Under a positioner's platform, this part closes the gear room of a rotary table and carries the table's drive. Datum: the table's axis, and the ledge on which the part seats, in a recess of 194 mm with six M4 threads on a 160 mm circle, the first at 0°. A ring gear turns 2.5 mm above, with a second gear on it that springs wind against the first; while the pinion is out, a pin holds the two, in the 4 mm hole that the sensor finds. Its pinion, 20 mm across, must run 72 mm from the axis at 20°, and the teeth bind if the centres close by 0.27 mm. The gearmotor weighs 0.54 kg and hangs 130 mm down; it has a 22 mm pilot and four M3 screws on a 32 mm square. Tooth force reaches 700 N. An M5 × 0.5 sensor looks up at the gear, 55 mm out at 110°, 0.6 mm away. A cable bracket (two M3, 32 mm apart, 40 mm out at 90°) and a cable clip (one M3, 75 mm out at 100°) hang below. The table's 35 mm hole stays open. 40 a year.

What matters is the distance between the gears, so the rim and the motor's seat are milled in one set-up. The rim is 0.08 mm smaller than the recess. With the play of the motor's pilot, the centres can shift by about 0.06 mm, well within the 0.27 mm that the teeth allow.

The plate is 5 mm thick, in 6061-T6. That gives full threads for the M3 screws of motor, bracket and clip, so no nuts are needed in the gear room. Six countersunk M4 screws hold it and lie flush.

The 22 mm hole centres the motor and also passes the 20 mm pinion, so the drive goes in and comes out with its pinion on. Before it comes out, the table is turned until the gears' 4 mm hole stands over the sensor, the sensor is unscrewed, and a pin goes up through its thread into both gears. Without that pin the springs turn the second gear on by about one tooth and go slack: the pinion still goes back in, but with backlash. Once it is in mesh, the pin is drawn out the same way. The sensor screws through an M5 × 0.5 thread, which lets the fitter set the gap from below and lock it with a nut. A 55 mm hole in the middle keeps the way through the table open. The upper edge has a 0.5 mm chamfer to find the recess.

The model, in build123d:

```python
"""Stage plate. z runs up from its underside, so the ledge on which it seats lies at z = 5; only STAGE_TOP and STAGE_Z count from the platform's top face."""

import math
from build123d import *

CLEAR = {2.5: 2.9, 3: 3.4, 4: 4.5, 5: 5.5, 8: 9}  # ISO 273 medium
SINK = {3: 6.8, 4: 9}  # countersinks for ISO 10642
FIT, LEAD_IN = 0.04, 0.5  # what comes off the rim's radius, and the chamfer of its upper edge
CLIP_TAB = 11
MODULE = 1
GEAR_TEETH = 126
PINION_TEETH = 18
DRIVE_R, DRIVE_ANGLE = MODULE * (GEAR_TEETH + PINION_TEETH) / 2, 20
STAGE_D, STAGE_T, STAGE_TOP, STAGE_PCD, STAGE_BORE = 194, 5, -50.5, 160, 55
STAGE_Z, STAGE_PLATE_D = STAGE_TOP - STAGE_T, STAGE_D - 2 * FIT
DRIVE_SCREWS = 32
DRIVE_PILOT = 22
STAGE_CLIP = (-12, 63, 95)  # x, y and turn of the clip that grips the table's cable
BRACKET_Y = 40
BRACKET_SCREWS = 32
HOME_R = 55
HOME_ANGLE = 110
HANG = (Align.CENTER, Align.CENTER, Align.MAX)
STAND = (Align.CENTER, Align.CENTER, Align.MIN)
FLIP = Rot(180, 0, 0)


def polar(r, angle):
    return r * math.cos(math.radians(angle)), r * math.sin(math.radians(angle))


def around(d, count, start=0):
    return [polar(d / 2, start + 360 * k / count) for k in range(count)]


def corners(w, h):
    return [(i * w / 2, j * h / 2) for i in (-1, 1) for j in (-1, 1)]


def drilled(d, depth):
    """A hole down from each current location."""
    Cylinder(d / 2, depth, align=HANG, mode=Mode.SUBTRACT)


def countersunk(d, through):
    Cone(CLEAR[d] / 2, SINK[d] / 2, (SINK[d] - CLEAR[d]) / 2, align=HANG, mode=Mode.SUBTRACT)
    drilled(CLEAR[d], through)


def from_above(points, z):
    return [Pos(x, y, z) for x, y in points]


def from_below(points, z):
    return [Pos(x, y, z) * FLIP for x, y in points]


DRIVE_AT = polar(DRIVE_R, DRIVE_ANGLE)
DRIVE_PLACE = Rot(0, 0, DRIVE_ANGLE) * Pos(DRIVE_R, 0)
DRIVE_HOLES = [tuple((DRIVE_PLACE * Pos(x, y)).position)[:2] for x, y in corners(DRIVE_SCREWS, DRIVE_SCREWS)]
STAGE_HOLES = around(STAGE_PCD, 6)
BRACKET_HOLES = [(side * BRACKET_SCREWS / 2, BRACKET_Y) for side in (-1, 1)]
HOME_AT = polar(HOME_R, HOME_ANGLE)
STAGE_CLIP_PLACE = Pos(*STAGE_CLIP[:2], STAGE_Z) * Rot(0, 0, STAGE_CLIP[2]) * FLIP
STAGE_CLIP_HOLE = tuple((STAGE_CLIP_PLACE * Pos(CLIP_TAB, 0)).position)[:2]

with BuildPart() as plate:
    Cylinder(STAGE_PLATE_D / 2, STAGE_T, align=STAND)
    chamfer(plate.edges().sort_by(Axis.Z)[-1], LEAD_IN)
    for d, places in ((STAGE_BORE, [(0, 0)]), (DRIVE_PILOT, [DRIVE_AT]), (3, [*DRIVE_HOLES, *BRACKET_HOLES, STAGE_CLIP_HOLE]), (5, [HOME_AT])):
        with Locations(*from_above(places, STAGE_T)):
            drilled(d, STAGE_T)
    with Locations(*from_below(STAGE_HOLES, 0)):
        countersunk(4, STAGE_T)

result = plate.part
```
